- Lower skin of a small aircraft's left outer wing panel, glued over a foam core and to the top skin. The core ends 248 mm out, at a rib that reaches to 251.5; beyond it the panel is hollow up to the wing tip's plug, which fills the last 10 mm.
- Datum: the inboard joint and the leading edge there. The panel is 329 mm long. The chord is 229 mm at the joint and 158 at the tip; the trailing edge is straight and the leading edge curves back. Section 9% thick, 1% camber; the skins part on the chord line.
- The aileron hinges 189 mm behind the datum and runs from 1 to 247 mm out. Its round nose has a radius of about 4.3 mm.
- A servo tray, 47 by 54 mm, must be reached from below: 90.5 to 137.5 mm behind, 80 to 134 out.
- A joint strap, 10 mm wide, lies 52 mm behind and reaches 11 mm out. The pad it is screwed to is as wide, reaches 12 mm out and stands through the skin.
- Air load about 0.85 kPa; sun and rain.
- Two a year.

The foam carries the air load into the spar, so the skin needs a true outer surface more than thickness. Between the rib and the tip's plug it spans 67.5 mm without foam. Taken as a flat strip held at both ends, it sags about 0.3 mm there at 2.4 MPa; ASA yields near 40 MPa, so 0.9 mm is enough. ASA stands sunlight and forms easily. I vacuum-form it in a hollow mould, where the outside touches the tool and takes its exact shape, and design it 0.9 mm thick.

The mould gives the whole lower surface from the leading edge to the trailing edge. Everything else is routed afterwards:

- **Aileron:** cut away from 3.7 mm ahead of the hinge, out to 248 mm. This leaves a gap of under 1 mm round the aileron's nose, and 1 mm at its outer end.
- **Servo:** an opening of 48.4 by 55 mm, at least 0.5 mm clear of the tray all round.
- **Strap:** a notch 11.2 mm wide and 13 deep at the joint, so the strap can be unscrewed from below.

Inside corners have a radius of 1.5 mm, as a sharp corner starts cracks in thin sheet. The edge at the inboard joint is trimmed 0.16 mm short, those at the tip and along the chord line 0.08. Beyond the aileron, the inside of the last 8 mm before the trailing edge is sanded flat to that same line, as two full skins would not fit in an edge 1 mm thick. The skin thins there from 0.9 mm to 0.42.

The model, in build123d:

```python
"""Outer bottom skin left. x runs aft, y to starboard and z up; the brief's datum lies at x = 392, y = -650, z = 0. The skin is built as the right one, at positive y, and mirrored at the end."""

import math
from bisect import bisect
from build123d import *

SEAM = 0.08  # trimming allowance on each edge of a formed shell
WING_LE = 392
WING_TE = 621
WING_THICK = 0.09
WING_CAMBER = 0.01
TE_T = 1
PANEL_Y = 650
AILERON_END = 898
TIP_Y = 979
PLAN = [(PANEL_Y, WING_LE), (730, 402), (815, 416), (899, 435), (950, 452), (TIP_Y, 463)]  # y, leading edge
SKIN = 0.9
JOINT_RIB_T = 12
STRAP_X = 444
AILERON_X = 581
AILERON_LIP = 3.7
AILERON_Y = (PANEL_Y + AILERON_END) / 2
SERVO_LUG_Y = -17
SERVO_TRAY_X = (-14.5, 32.5)
SERVO_TRAY_W = 54
WING_SERVO = (497, -0.6)
SKEG_SOLE = -40
X, Y, Z = Vector(1, 0, 0), Vector(0, 1, 0), Vector(0, 0, 1)
CUT = Mode.SUBTRACT


def between(rows, at):
    """The row at that place, on smooth curves that pass through the given rows and never overshoot them."""
    k = min(max(bisect([row[0] for row in rows], at) - 1, 0), len(rows) - 2)

    def slope(i, j):
        p, q = ((rows[n + 1][j] - rows[n][j]) / (rows[n + 1][0] - rows[n][0]) for n in (max(i - 1, 0), min(i, len(rows) - 2)))
        return 2 * p * q / (p + q) if p * q > 0 else 0

    h = rows[k + 1][0] - rows[k][0]
    t = (at - rows[k][0]) / h
    return [(1 - t) ** 2 * ((1 + 2 * t) * rows[k][j] + t * h * slope(k, j)) + t * t * ((3 - 2 * t) * rows[k + 1][j] + (t - 1) * h * slope(k + 1, j)) for j in range(1, len(rows[0]))]


def steps(first, last, count, power=1):
    return [first + (last - first) * (k / count) ** power for k in range(count + 1)]


def eased(first, last, count):
    """Steps that lie closer toward both ends."""
    return [first + (last - first) * (t - math.sin(2 * math.pi * t) / 9) for t in steps(0, 1, count)]


def curve(points, ways=None):
    """A spline with evenly spaced knots, so that like sections loft cleanly."""
    return Edge.make_spline([Vector(p) for p in points], ways, parameters=list(range(len(points))), scale=False)


def closed(*edges):
    """The face inside these edges, with straight lines across the gaps between them."""
    gaps = [(a @ 1, b @ 0) for a, b in zip(edges, edges[1:] + edges[:1])]
    return Face(Wire([e for edge, (p, q) in zip(edges, gaps) for e in ([edge, Edge.make_line(p, q)] if (p - q).length > 1e-6 else [edge])]))


def block(x, y, z, mode=Mode.ADD):
    """A box between three pairs of coordinates, in the part being built."""
    with Locations((min(x), min(y), min(z))):
        Box(abs(x[1] - x[0]), abs(y[1] - y[0]), abs(z[1] - z[0]), align=Align.MIN, mode=mode)


def window(u, v, r=0, mode=CUT):
    """A rectangle between two pairs of coordinates, in the sketch being built."""
    with Locations(((u[0] + u[1]) / 2, (v[0] + v[1]) / 2)):
        RectangleRounded(u[1] - u[0], v[1] - v[0], r, mode=mode) if r else Rectangle(u[1] - u[0], v[1] - v[0], mode=mode)


def side_view(y):
    """The plane at that y in which a sketch has the aircraft's x and z; it extrudes to port."""
    return Plane.XZ.offset(-y)


def thickness(u, chord, half):
    """Half the thickness of a four-digit aerofoil at that share of its chord, with a blunt trailing edge."""
    return 10 * half * (0.2969 * math.sqrt(u) - 0.126 * u - 0.3516 * u ** 2 + 0.2843 * u ** 3 - 0.1036 * u ** 4) + TE_T / 2 * u ** 2


def foil_point(u, side, le, te, half, camber=0, inset=0):
    def on(v):
        return Vector(le + v * (te - le), 4 * camber * v * (1 - v) * (te - le) + side * thickness(v, te - le, half))
    along = (on(u + 1e-4) - on(u - 1e-4)).normalized() if u else Vector(0, side)
    return on(u) + Vector(along.Y, -along.X) * (side * inset)


CHORD_SHARES = steps(0, 1, 14, 2)


def wing_sizes(y):
    le = between(PLAN, y)[0] if y > PANEL_Y else WING_LE
    return le, WING_TE, WING_THICK * (WING_TE - le) / 2, WING_CAMBER


def skin_curve(y, side, inset):
    """The upper or lower surface, from the leading edge aft."""
    return [side_view(y).from_local_coords(foil_point(u, side, *wing_sizes(y), inset)) for u in CHORD_SHARES]


def skin_section(y, side):
    outer, inner = skin_curve(y, side, 0), skin_curve(y, side, SKIN)
    return closed(curve(outer), curve(inner[::-1]))


OUTER_STATIONS = eased(PANEL_Y + 2 * SEAM, TIP_Y - SEAM, 12)
AILERON_CUTOUT = ((AILERON_X - AILERON_LIP, WING_TE + 10), (PANEL_Y - 10, AILERON_END), 1.5)  # x, y, corner


def servo_opening(y):
    return (WING_SERVO[0] + SERVO_TRAY_X[0] - 0.6, WING_SERVO[0] + SERVO_TRAY_X[1] + 0.8), (y + SERVO_LUG_Y - SERVO_TRAY_W / 2 - 0.5, y + SERVO_LUG_Y + SERVO_TRAY_W / 2 + 0.5), 1.5


STRAP_OPENING = ((STRAP_X - 5.6, STRAP_X + 5.6), (PANEL_Y - JOINT_RIB_T - 1, PANEL_Y + JOINT_RIB_T + 1), 1.5)


def outer_skin(side, openings=()):
    with BuildPart() as skin:
        loft([skin_section(y, side) for y in OUTER_STATIONS])
        block((WING_LE - 1, WING_TE + 1), (0, TIP_Y), (side * SEAM, side * 20), Mode.INTERSECT)
        for x, y, r in openings:
            with BuildSketch():
                window(x, y, r, Mode.ADD)
            extrude(amount=20, both=True, mode=CUT)
    return skin.part


OUTER_OPENINGS = (servo_opening(AILERON_Y), STRAP_OPENING, AILERON_CUTOUT)


def make_outer_bottom_skin_right():
    return outer_skin(-1, OUTER_OPENINGS)


AIR = Pos(0, 0, -SKEG_SOLE)  # places parts in the whole aircraft; this skin does not use it


def on(at, up=Z, along=None, base=AIR):
    """The place with its origin at that point and its z that way."""
    return base * Plane(at, x_dir=along or (Y if abs(Vector(up).X) > 0.9 else X - Vector(up) * Vector(up).X), z_dir=up).location


result = mirror(make_outer_bottom_skin_right(), Plane.XZ)
```
